Please design the back of a wafer frame cassette. It guards 13 frames against knocks, yet an operator must be able to count them through it.

Heights are from the table, widths from the centre line. The panel fixes to the rear ends of two side plates, which run from 184.2 to 197.2 mm out. Each has M3 threads 188.7 mm out, at heights 26.5 and 164.5 mm. The frames lie between 32.7 and 154.2 mm high, and separate stops hold their edges 1 mm in front of the panel, so nothing may project forward. A loose top cover, 3 mm thick, has its underside at 171 mm; the panel must keep it from sliding out backward. Table guides reach 6 mm high. Behind the plates, 13 mm is free, screw heads included. Cleanroom air; 1,500 a year.

Separate stops take the frames' push, so this is only a guard. A flat 2 mm sheet of 6061-T6, laser-cut, deburred and anodised, does it without tooling and leaves ample depth for screw heads.

It is 393 mm wide, just inside the plates' outer faces, and starts 16 mm above the table, clear of the guides. Over the middle 359 mm it rises to 174 mm, which covers the full thickness of the cover's rear edge; at the sides it ends at 171 mm.

The window is 52 mm wide and runs from 28.5 to 161.5 mm, so the lowest and highest frames both show. Its corners have a 5 mm radius, the outline's 1 mm. Four 3.6 mm holes give the M3 screws 0.3 mm of play all round.

The model, in OpenSCAD:

```openscad
// Rear panel. Drawn flat: x across the cassette, y up.

$fn = 96;

WIDTH = 394.4;
PLATE_T = 13;
INNER = WIDTH / 2 - PLATE_T;
HANDS = [1, -1];  // left, right
SHEET_R = 1;  // corners of panel and cover
DECK_Z = 171;
COVER_T = 3;
PANEL_W = 393;
PANEL_Z = 16;
PANEL_T = 2;
PANEL_HOLE = 3.6;
PANEL_NOTCH = 17;
WINDOW_W = 52;
WINDOW_H = 133;
WINDOW_Z = 95;
WINDOW_R = 5;
PANEL_SCREW_Y = 4.5;
PANEL_SCREW_Z = [26.5, 164.5];

module rect_on_base(w, h) {
    translate([-w / 2, 0]) square([w, h]);
}

module blank() {
    // Round the inner corners, then the outer ones
    offset(r = SHEET_R) offset(r = -2 * SHEET_R) offset(delta = SHEET_R)
        translate([0, PANEL_Z]) {
            rect_on_base(PANEL_W, DECK_Z - PANEL_Z);
            rect_on_base(PANEL_W - 2 * PANEL_NOTCH, DECK_Z + COVER_T - PANEL_Z);
        }
}

module window() {
    translate([0, WINDOW_Z])
        offset(r = WINDOW_R)
            square([WINDOW_W - 2 * WINDOW_R, WINDOW_H - 2 * WINDOW_R], center = true);
}

module panel() {
    linear_extrude(height = PANEL_T)
        difference() {
            blank();
            window();
            for (hand = HANDS, z = PANEL_SCREW_Z)
                translate([hand * (INNER + PANEL_SCREW_Y), z])
                    circle(r = PANEL_HOLE / 2);
        }
}

panel();
```
